This part stands on the floor of a small bench pump and carries the motor behind it and the pump head in front. Datums are the shaft axis, 53 mm above the floor, and the part's front face.

- Motor, NEMA 23: pilot 38.1 mm, four M4 screws on a 47.14 mm square, 0.72 kg, 56 mm long.
- Head support, in front: two 4 mm pegs at x ±43, 3 mm above the axis; four M3 screws from the front at x ±43, 14 mm below and 20 mm above.
- Floor: four M4 screws from below at x ±39, 12 and 28 mm behind the front face.
- Motor and head must share one centre within about 0.1 mm.
- A cable bundle is tied near x 45, 33 mm above the axis.
- Load: 40 N downwards, 55 mm in front.
- Room: 110 mm wide, 105 mm high, 45 mm deep.
- Indoors, occasional damp. 2,000 a year.

The part needs one upright face and one foot, so a single bend in 2 mm steel sheet does it. Laser cutting puts all holes of the upright in one flat cut, which keeps motor and head on the same centre. The pilot hole is 38.2 mm and the peg holes 4.1 mm, each 0.1 mm over its neighbour.

The upright is 96 mm wide and 92 mm high, and the foot reaches 36 mm back. The 40 N load bends the sheet with 40 × 55 = 2,200 N mm. The pilot hole and the two peg holes leave 96 − 38.2 − 2 × 4.1 = 49.6 mm of its width. Over a section of 49.6 × 2² / 6 = 33 mm³ that is 67 MPa, against a yield of at least 140 MPa.

Sheet of 2 mm holds too little thread, so the M3 and M4 screws get clinch nuts, in holes of 4.2 and 5.4 mm. The motor's screws pass through 4.5 mm holes. One slot near the right edge leaves a 5.25 mm bridge for the cable tie. Zinc plating covers the damp.

CAD program (OpenSCAD, mm):

```openscad
// Bracket. The shaft axis is at x = 0, z = 59, and the part's front face at y = 69:
// z = 0 is the bench, y = 0 the front face of the pump head.

$fn = 96;
EPS = 0.01;

AXIS = 59;  // the shaft above the bench
SHEET = 2;
BEND_R = 2;
FLOOR_Z = 4;
FLOOR_TOP = FLOOR_Z + SHEET;
// self-clinching nuts: hole, body, height
CLINCH_3 = [4.2, 6.3, 1.5];
CLINCH_4 = [5.4, 7.9, 2];
BRACKET_TIE = [45, 92];
TIE_SLOT = [2.5, 5];
TIE_PITCH = 7;
BRACKET_Y = 69;
BRACKET_X = 48;
BRACKET_TOP = 98;
BRACKET_FOOT = 36;
BRACKET_HOLES = [for (y = [81, 97], x = [-39, 39]) [x, y]];
MOTOR_PITCH = 47.14;
MOTOR_PILOT = 38.1;
MOTOR_Y = BRACKET_Y + SHEET;
MOTOR_HOLES = [for (j = [-1, 1], i = [-1, 1]) [i * MOTOR_PITCH / 2, j * MOTOR_PITCH / 2]];
PILOT_PLAY = 0.1;  // of motor, support and head, which centre on one another
SUPPORT_SCREWS = [for (y = [-14, 20], x = [-43, 43]) [x, y]];
SUPPORT_PEGS = [[-43, 3], [43, 3]];
SUPPORT_PEG_D = 4;

function arc(centre, r, from, to, steps = 24) =
    [for (i = [0:steps]) let (a = from + (to - from) * i / steps) centre + r * [cos(a), sin(a)]];

// Section of the bent sheet: y across, z up.
module section() {
    centre = [BRACKET_Y, FLOOR_TOP] + (BEND_R + SHEET) * [1, 1];
    heel = BRACKET_Y + BRACKET_FOOT;
    polygon(concat(
        [[BRACKET_Y, BRACKET_TOP]],
        arc(centre, BEND_R + SHEET, 180, 270),
        [[heel, FLOOR_TOP], [heel, FLOOR_TOP + SHEET]],
        arc(centre, BEND_R, 270, 180),
        [[BRACKET_Y + SHEET, BRACKET_TOP]]
    ));
}

// A place on the head: x across, up from the shaft, y behind its face. The piece's z points at the user.
module head(x, up, y) {
    translate([x, y, AXIS + up]) rotate([90, 0, 0]) children();
}

// A hole down through the sheet from its face at z = 0.
module hole(d) {
    translate([0, 0, -SHEET - EPS]) cylinder(d = d, h = SHEET + 2 * EPS);
}

module bracket() {
    difference() {
        rotate([90, 0, 90])
            linear_extrude(2 * BRACKET_X, center = true) section();

        head(0, 0, BRACKET_Y) {
            hole(MOTOR_PILOT + PILOT_PLAY);
            for (p = SUPPORT_PEGS) translate(p) hole(SUPPORT_PEG_D + PILOT_PLAY);
            for (p = MOTOR_HOLES) translate(p) hole(4.5);
            for (p = SUPPORT_SCREWS) translate(p) hole(CLINCH_3[0]);
        }

        translate([BRACKET_TIE[0] - TIE_PITCH / 2, MOTOR_Y, BRACKET_TIE[1]])
            cube([TIE_SLOT[0], 2 * SHEET + 2 * EPS, TIE_SLOT[1]], center = true);

        for (p = BRACKET_HOLES)
            translate([p[0], p[1], FLOOR_TOP + SHEET]) hole(CLINCH_4[0]);
    }
}

bracket();
```
